- The sliding member of a drilling rig's telescopic boom. It carries the wrist and the drill feed.
- Distances run forward from the boom's foot pin.
- The outer boom is 196 mm wide and 221 mm high inside and ends at 1,650 mm. Slide pads 10 mm thick sit above and below, 120 mm long, centred at 1,230 and 1,570 mm. Adjustable plugs guide the sides.
- Travel is 800 mm.
- A cylinder of 75 mm diameter lies inside. Its 40 mm tip pin crosses at 1,905 mm with the boom in, 15 mm below the middle of the member, and is seated in head plates welded to the member's sides.
- Load run out: 1,030 kg centred 2.3 m beyond the front pad.
- Wet grit; 60 a year.

It needs four straight sliding faces and room for a cylinder, which is what S355 box section offers. The section is 180 × 200 mm with 10 mm walls. That is not a standard size, so it has to be formed to order: 60 tubes take 97 m a year.

The height leaves 0.5 mm at each pad, but only at nominal size. Cold-formed section varies by ±0.8%, which is ±1.6 mm on 200 mm, and there is 201 mm between the pads. With every pad at 10 mm, a tall tube wouldn't go in, and a short one would have 2.6 mm of play. Each tube is therefore measured over its sliding faces before assembly, and its pads are planed or shimmed, by up to 0.8 mm each, to leave the 0.5 mm. The pads' designer is asked to call for this: 9.2 to 10.8 mm with any shim, to suit the tube.

Run out, the bending moment is 1,030 kg × 9.81 × 2.3 m = 23 kNm. With a section modulus of 398 cm³ that makes 58 MPa, low enough for jolts and side loads.

The tube is 1,620 mm long, from 330 to 1,950 mm with the boom in. After 800 mm of travel its rear end is at 1,130 mm, still 40 mm behind the rear pad, so the pad stays fully covered.

The only machining is a 44 mm hole through both sides for the 40 mm pin. It is oversize because the head plates locate the pin.

The model, in build123d:

```python
"""Inner boom, drawn run in. x = 0 is the boom's foot pin and forward is -x; z = 0 is the middle of the tube.
TUBE_Z and the height in TELESCOPE_TIP are measured from the foot pin."""

import functools
import math
from build123d import *

S355 = "structural steel S355"
ORANGE = "#ec7424 paint"
TUBE_W, TUBE_H, TUBE_Z, TUBE_FRONT, TUBE_REAR = 180, 200, -40, -1950, -330
TELESCOPE_TIP = (-1905, -55)


def outline(*corners):
    """A flat face. A corner is (x, y), (x, y, fillet radius) or (x, y, radius, "eye"), which wraps round a pin at x, y."""
    if sum(a[0] * b[1] - b[0] * a[1] for a, b in zip(corners, corners[1:] + corners[:1])) < 0:
        corners = corners[::-1]
    sides = []
    for a, b in zip(corners, corners[1:] + corners[:1]):
        ra, rb = (c[2] if len(c) == 4 else 0 for c in (a, b))
        span = Vector(b[:2]) - Vector(a[:2])
        way = span.normalized().rotate(Axis.Z, math.degrees(math.asin((ra - rb) / span.length)))
        out = Vector(way.Y, -way.X)
        sides.append([Vector(a[:2]) + out * ra, Vector(b[:2]) + out * rb, way])
    edges = []
    for k, corner in enumerate(corners):
        before, after = sides[k - 1], sides[k]
        if len(corner) == 3:
            setback = corner[2] * math.tan(math.radians(before[2].get_angle(after[2])) / 2)
            before[1], after[0] = before[1] - before[2] * setback, after[0] + after[2] * setback
        if len(corner) > 2:
            edges.append(Edge.make_tangent_arc(before[1], before[2], after[0]))
    edges += [Edge.make_line(a, b) for a, b, _ in sides if (b - a).length > 1e-6]
    face = Face(Wire(edges))
    return face if face.normal_at().Z > 0 else -face


def rectangle(x0, x1, y0, y1, r=0):
    return outline(*[(x, y, r) if r else (x, y) for x, y in ((x0, y0), (x1, y0), (x1, y1), (x0, y1))])


def box_section(w, h, wall):
    return rectangle(-w / 2, w / 2, -h / 2, h / 2, 2 * wall) - rectangle(wall - w / 2, w / 2 - wall, wall - h / 2, h / 2 - wall, wall)


def along_x(section, x0, x1, mode=Mode.ADD):
    """Extrudes a section drawn in y and z."""
    extrude(Plane.YZ.offset(x0) * section, x1 - x0, dir=(1, 0, 0), mode=mode)


def holes(d, points, plane=Plane.XY, depth=None):
    """Through holes, or holes to a depth from the face that plane lies on. A hole of a thread's size is tapped."""
    with Locations(plane), Locations(*points):
        Hole(d / 2, depth)


def made(material, finish, name=None, **more):
    """Marks a piece that the shop makes."""
    def mark(make):
        make = functools.cache(make)
        make.title = name or make.__name__[5:].replace("_", " ").capitalize()
        make.entry = {"material": material, "finish": finish, **more}
        return make
    return mark


@made(S355, ORANGE)
def make_inner_boom():
    """TUBE_H is nominal. Each tube is measured over its sliding faces, and its pads are fitted to leave 0.5 at each."""
    with BuildPart() as part:
        along_x(box_section(TUBE_W, TUBE_H, 10), TUBE_FRONT, TUBE_REAR)
        holes(44, [(TELESCOPE_TIP[0], TELESCOPE_TIP[1] - TUBE_Z)], Plane.XZ)
    return part.part


result = make_inner_boom()
```
